This cover closes the base of a wheelchair-mounted arm, holds its controller board and keeps spilled drinks off it; 100 are needed a year. Measured from the base's vertical axis and underside, a 78 mm round collar rises through the top, under a flange that starts at 145.5 mm, and a band with an 81.8 mm opening reaches down to 144.5 mm. The open back is shut by a plate 78.6 mm wide and 2.5 mm thick, whose inner face stands 36.5 mm from the axis, from 2.2 to 134 mm up, with 3.2 mm holes 34.5 mm to either side at heights of 10 and 124 mm; the board's back stands 20 mm from the axis on the far side, centred 58 mm up, with holes 46 mm apart across and 74 mm in height.

The cover carries only itself and a board, but it needs a floor, inner bosses and a shape that goes from a flat back to a round neck. Sintered PA12 gives all of that without a mould, which 100 a year wouldn't repay.

The body is 83 mm across with 2 mm walls, so the back plate sits between its sides with 0.2 mm of play each way. Above 134 mm it narrows to 81 mm and passes inside the band. The neck is bored 78.3 mm, which clears the collar by 0.15 mm all round, and keeps at least 1.2 mm of wall.

Four blocks behind the plate and four 7 mm posts behind the board have 2.3 mm pilot holes for tapping screws. The posts run back into the curved wall, which supports them. Three 3 mm holes in the floor let out any water that gets in.

CAD program (CadQuery, mm):

```python
"""Base cover."""

import math
import cadquery as cq

BASE_HEIGHT = 157  # underside to the plane of axis 1
SHELL, RING_LEN = 81, 11.5

COLLAR_D = 78
BASE_D, BASE_WALL, BASE_TOP, BASE_CORNER = 83, 2, 134, 1.5
BASE_NECK_BORE, BASE_NECK_WALL = COLLAR_D + 0.3, 1.2
PLATE_X = 36.5
PLATE_FACE = 39
PLATE_PLAY = 0.2
BASE_DRAINS = [(-30, 0), (30, -20), (30, 20)]
BASE_DRAIN_D = 3
COVER_SCREWS = [(y, z) for y in (-34.5, 34.5) for z in (10, 124)]
CONTROLLER_X = -20
CONTROLLER_Z = 58
CONTROLLER_HOLES = (46, 74)
TAPPING_PILOT = 2.3


def hand_section(z, half, reach_1, r_1, reach_2, r_2):
    """Two round corners at each end, joined by tangents."""
    k_1, k_2 = (r * (1 - math.sqrt(0.5)) for r in (r_1, r_2))
    return (
        cq.Workplane("XY", origin=(0, 0, z))
        .moveTo(reach_2, half - r_2)
        .threePointArc((reach_2 - k_2, half - k_2), (reach_2 - r_2, half))
        .lineTo(r_1 - reach_1, half)
        .threePointArc((k_1 - reach_1, half - k_1), (-reach_1, half - r_1))
        .lineTo(-reach_1, r_1 - half)
        .threePointArc((k_1 - reach_1, k_1 - half), (r_1 - reach_1, -half))
        .lineTo(reach_2 - r_2, -half)
        .threePointArc((reach_2 - k_2, k_2 - half), (reach_2, r_2 - half))
        .close()
        .val()
    )


r, top = BASE_D / 2, BASE_HEIGHT - RING_LEN
lower = (r, r, r - 0.5, PLATE_FACE, BASE_CORNER)
upper = (SHELL / 2, SHELL / 2, SHELL / 2 - 0.3, SHELL / 2, SHELL / 2 - 0.3)
sections = [
    hand_section(0, *lower),
    hand_section(BASE_TOP, *lower),
    hand_section(top - 2, *upper),
    hand_section(top, *upper),
]
cover = cq.Workplane(obj=cq.Solid.makeLoft(sections, True))

# the neck stands over the back plate
neck = (
    cq.Workplane("XY", origin=(0, 0, BASE_TOP))
    .circle(BASE_NECK_BORE / 2 + BASE_NECK_WALL)
    .extrude(top - BASE_TOP)
)
cover = cover.union(neck)

inner = r - BASE_WALL
cavity = (
    cq.Workplane("XY", origin=(0, 0, BASE_WALL))
    .moveTo(60, inner)
    .lineTo(0, inner)
    .threePointArc((-inner, 0), (0, -inner))
    .lineTo(60, -inner)
    .close()
    .extrude(BASE_TOP + PLATE_PLAY - BASE_WALL)
)
neck_bore = cq.Workplane("XY", origin=(0, 0, top)).circle(BASE_NECK_BORE / 2).extrude(-20)
drains = cq.Workplane("XY").pushPoints(BASE_DRAINS).circle(BASE_DRAIN_D / 2).extrude(BASE_WALL)
cover = cover.cut(cavity).cut(neck_bore).cut(drains)

plate = cq.Workplane("YZ", origin=(PLATE_X, 0, 0))
screw_bosses = (
    plate.pushPoints([(y + math.copysign(1.2, y), z) for y, z in COVER_SCREWS])
    .rect(9.4, 7)
    .extrude(-10)
)
screw_pilots = (
    cq.Workplane("YZ", origin=(PLATE_X, 0, 0))
    .pushPoints(COVER_SCREWS)
    .circle(TAPPING_PILOT / 2)
    .extrude(-9)
)
cover = cover.union(screw_bosses).cut(screw_pilots)


def controller_pins(d, depth):
    return (
        cq.Workplane("YZ", origin=(CONTROLLER_X, 0, CONTROLLER_Z))
        .rarray(*CONTROLLER_HOLES, 2, 2)
        .circle(d / 2)
        .extrude(-depth)
    )


cover = cover.union(controller_pins(7, 13)).cut(controller_pins(TAPPING_PILOT, 9.5))

# the bosses end inside the wall
rim = r + 0.01
outside = (
    cq.Workplane("XY")
    .moveTo(0, rim)
    .threePointArc((-rim, 0), (0, -rim))
    .lineTo(0, -60)
    .threePointArc((-60, 0), (0, 60))
    .close()
    .extrude(BASE_TOP - 20)
)
result = cover.cut(outside)
```
